On a test cart's 45 mm square mast, this piece joins a plastic slider in the front groove to the plate that carries a radar, and it moves up and down by hand. Take the slider's lower M6 nut as datum: the second nut is 60 mm above it; the plate's back lies 43.5 mm ahead of the slider's face, held by two M8 screws level with the datum and 12 mm either side of it; a clamping jaw, which slides along the mast's right side, is held by two M5 screws 5 mm below the datum, 6.5 and 18.5 mm ahead of the slider's face. The load ahead weighs 1.2 kg and tips it forward with 6.7 N m in a 3 g jolt; ten are made a year, for outdoor use.

The slider wants a long back and the plate wants to stand well forward, which gives an L: a back 90 mm high and 12 thick, with a neck 30 mm high at its foot. Over screws 60 mm apart, 6.7 N m pulls with only 112 N.

The lower slider screw lies behind the neck. An 11 mm counterbore, 31.5 deep, takes its head down to the same 12 mm thickness as the upper one, so both screws are alike. It leaves 2.5 mm to each M8 thread beside it.

The width is 45.4 mm. That holds the jaw 0.2 mm off the mast's side, free to slide until it is clamped.

At ten a year it is milled round its outline from 6061 plate, then drilled and tapped from the neck's end and one side. A 10 mm radius eases the inner corner.

The part in CadQuery (millimetres):

```python
"""Carriage. Its back is screwed to the slider, and its neck carries the sensor plate. The origin is under its back."""

import cadquery as cq

SIDES = (-1, 1)  # right, left
PITCH = {3: 0.5, 4: 0.7, 5: 0.8, 6: 1, 8: 1.25, 10: 1.5, 12: 1.75, 16: 2}  # ISO 261, coarse
TAP_DRILL = {3: 2.5, 4: 3.3, 5: 4.2, 6: 5, 8: 6.8, 10: 8.5, 12: 10.2}
CLEAR = {3: 3.4, 4: 4.5, 5: 5.5, 6: 6.6, 8: 9, 10: 11, 12: 13.5}  # ISO 273, medium
PROFILE_45 = (45, 4, 8.2, 4.5, 12.2, 20, 10.2)
MAST = PROFILE_45[0]
MAST_X = 828
SLIDE_PLAY = 0.4
CARRIAGE_H = 90
CARRIAGE_W = MAST + SLIDE_PLAY
CARRIAGE_T = 12
NECK_H = 30
SLIDER_PITCH = 60
SLIDER_PAD = 2
CARRIAGE_X = MAST_X + MAST / 2 + SLIDER_PAD
CARRIAGE_BOLT_Y, CARRIAGE_TAP = 12, 14
JAW_H = 20
JAW_SCREW_X = (6.5, 18.5)
JAW_TAP = 9
SENSOR_X = 896


def both(*values):
    return [s * v for v in values for s in SIDES]


def tapped(body, plane, d, depth, points):
    """Blind threads, drilled three pitches deeper."""
    return (
        body.copyWorkplane(cq.Workplane(plane))
        .pushPoints(points)
        .hole(d, depth)
        .pushPoints(points)
        .hole(TAP_DRILL[d], depth + 3 * PITCH[d])
    )


NECK_END = SENSOR_X - CARRIAGE_X
SLIDER_SCREW_Z = [CARRIAGE_H / 2 + z for z in both(SLIDER_PITCH / 2)]

front = cq.Plane.named("YZ", origin=(NECK_END, 0, 0))
side = cq.Plane.named("XZ", origin=(0, -CARRIAGE_W / 2, 0))

carriage = (
    cq.Workplane("XZ")
    .polyline([(0, 0), (NECK_END, 0), (NECK_END, NECK_H), (CARRIAGE_T, NECK_H), (CARRIAGE_T, CARRIAGE_H), (0, CARRIAGE_H)])
    .close()
    .extrude(CARRIAGE_W / 2, both=True)
    .edges(cq.selectors.NearestToPointSelector((CARRIAGE_T, 0, NECK_H)))
    .fillet(10)
    .edges(cq.selectors.NearestToPointSelector((CARRIAGE_T, 0, CARRIAGE_H)))
    .fillet(3)
)
carriage = (
    carriage.copyWorkplane(cq.Workplane(front))
    .pushPoints([(0, z) for z in SLIDER_SCREW_Z])
    .hole(CLEAR[6])
    .pushPoints([(0, SLIDER_SCREW_Z[0])])
    .hole(11, NECK_END - CARRIAGE_T)
)
carriage = tapped(carriage, front, 8, CARRIAGE_TAP, [(y, NECK_H / 2) for y in both(CARRIAGE_BOLT_Y)])
carriage = tapped(carriage, side, 5, JAW_TAP, [(x, JAW_H / 2) for x in JAW_SCREW_X])

result = carriage
```
